- Hangs a 4.7 kg bag former on a machine cabinet. One person takes it off and puts it back without removing any bolt.
- Datum: the cabinet's mounting face, at the middle of its four bolts.
- Cabinet: flat, 110 wide, with M6 flange bolts on a square of 60; flanges are 14.2 across.
- Former: its flat base plate rests on top, 70 above the datum, held by two M8 bolts 35 each side and 41 in front of the face. It must shift 4 each way sideways.
- Another plate at the same level as this part's top comes to within 56 of the face.
- A 6 mm upright brace is welded in the middle of the inside corner, reaching 46 forward and 90 down.
- Load: 150 N in any direction, 253 below the datum and 150 in front of the face.
- Washed with the former. 500 a year.

One bent angle gives both faces, the upright one for the cabinet and the level one for the former, with no welded joint at the corner. It is stainless 304, 6 thick and 100 wide, laser cut and bent once at inside radius 9. The leg is 110 high. The shelf reaches 55 from the face, just short of the neighbouring plate.

To lift off over loosened bolts, the upper pair has keyholes: slots 6.6 wide that run down 16 into holes of 16, which pass the 14.2 flanges. The lower pair needs only slots open at the bottom edge. The weight brings the closed ends of the slots down on the bolts, so the bracket returns to the same height.

The shelf's two slots are 9 wide with centres 8 apart, which gives the M8 bolts 4 each way. They run sideways only; fore-and-aft setting is left to the plate above. The leg's middle stays plain for the brace.

CAD program (FreeCAD, mm):

```python
"""Bracket. Hangs the former on the cabinet. Its origin is on the mounting face."""

import FreeCAD as App
import Part
from FreeCAD import Vector

PLATE = 6
PLATE_WIDTH = 100
CORNER_RADIUS = 6
SETTING_BOLTS = [(side * 35, 109) for side in (1, -1)]
SETTING_SLOT = 9
SIDE_TRAVEL = 8  # in the bracket
MOUNT_Y = 150
MOUNT_DROP = 70  # from the seat to the middle of the bolts
MOUNT_PITCH = 60
MOUNT_SLOT = 6.6
KEYHOLE = 16  # passes a bolt's flange
KEYHOLE_LIFT = 16
BRACKET_FOOT = 40  # below the middle of the bolts
SHELF_Y = 95
BEND_RADIUS = 9


def slot(start, end, width, normal):
    """A slot through the plate, between the centres of its round ends."""
    along = (end - start).normalize() * (width / 2)
    side = along.cross(normal)
    wire = Part.Wire([
        Part.LineSegment(start + side, end + side).toShape(),
        Part.Arc(end + side, end + along, end - side).toShape(),
        Part.LineSegment(end - side, start - side).toShape(),
        Part.Arc(start - side, start - along, start + side).toShape(),
    ])
    return Part.Face(wire).extrude(normal * PLATE)


def bracket_leg():
    """The bracket's upright leg up to the bend, about the middle of its bolts: keyholes above, open slots below."""
    leg = Part.makeBox(PLATE_WIDTH, PLATE, BRACKET_FOOT + MOUNT_DROP - PLATE - BEND_RADIUS,
                       Vector(-PLATE_WIDTH / 2, -PLATE, -BRACKET_FOOT))
    corners = [e for e in leg.Edges if e.Length < PLATE + 1 and e.CenterOfMass.z < 0]
    leg = leg.makeFillet(CORNER_RADIUS, corners)
    forward = Vector(0, -1, 0)
    holes = []
    for x in (-MOUNT_PITCH / 2, MOUNT_PITCH / 2):
        for z in (-MOUNT_PITCH / 2, MOUNT_PITCH / 2):
            holes.append(slot(Vector(x, 0, z - KEYHOLE_LIFT), Vector(x, 0, z), MOUNT_SLOT, forward))
        holes.append(Part.makeCylinder(KEYHOLE / 2, PLATE, Vector(x, 0, MOUNT_PITCH / 2 - KEYHOLE_LIFT), forward))
    return leg.cut(holes)


def bracket_shelf():
    """The bracket's level leg, from the end of the bend forward."""
    start = MOUNT_Y - PLATE - BEND_RADIUS
    shelf = Part.makeBox(PLATE_WIDTH, start - SHELF_Y, PLATE,
                         Vector(-PLATE_WIDTH / 2, SHELF_Y - MOUNT_Y, MOUNT_DROP - PLATE))
    corners = [e for e in shelf.Edges if e.Length < PLATE + 1 and e.CenterOfMass.y < SHELF_Y - MOUNT_Y + 1]
    shelf = shelf.makeFillet(CORNER_RADIUS, corners)
    travel = Vector(SIDE_TRAVEL / 2, 0, 0)
    holes = []
    for x, y in SETTING_BOLTS:
        middle = Vector(x, y - MOUNT_Y, MOUNT_DROP)
        holes.append(slot(middle - travel, middle + travel, SETTING_SLOT, Vector(0, 0, -1)))
    return shelf.cut(holes)


outside = PLATE + BEND_RADIUS
leg = bracket_leg()
top = max(leg.Faces, key=lambda f: f.CenterOfMass.z)
bend = top.revolve(Vector(0, -outside, MOUNT_DROP - outside), Vector(1, 0, 0), 90)

result = leg.multiFuse([bend, bracket_shelf()]).removeSplitter()
Part.show(result)
```
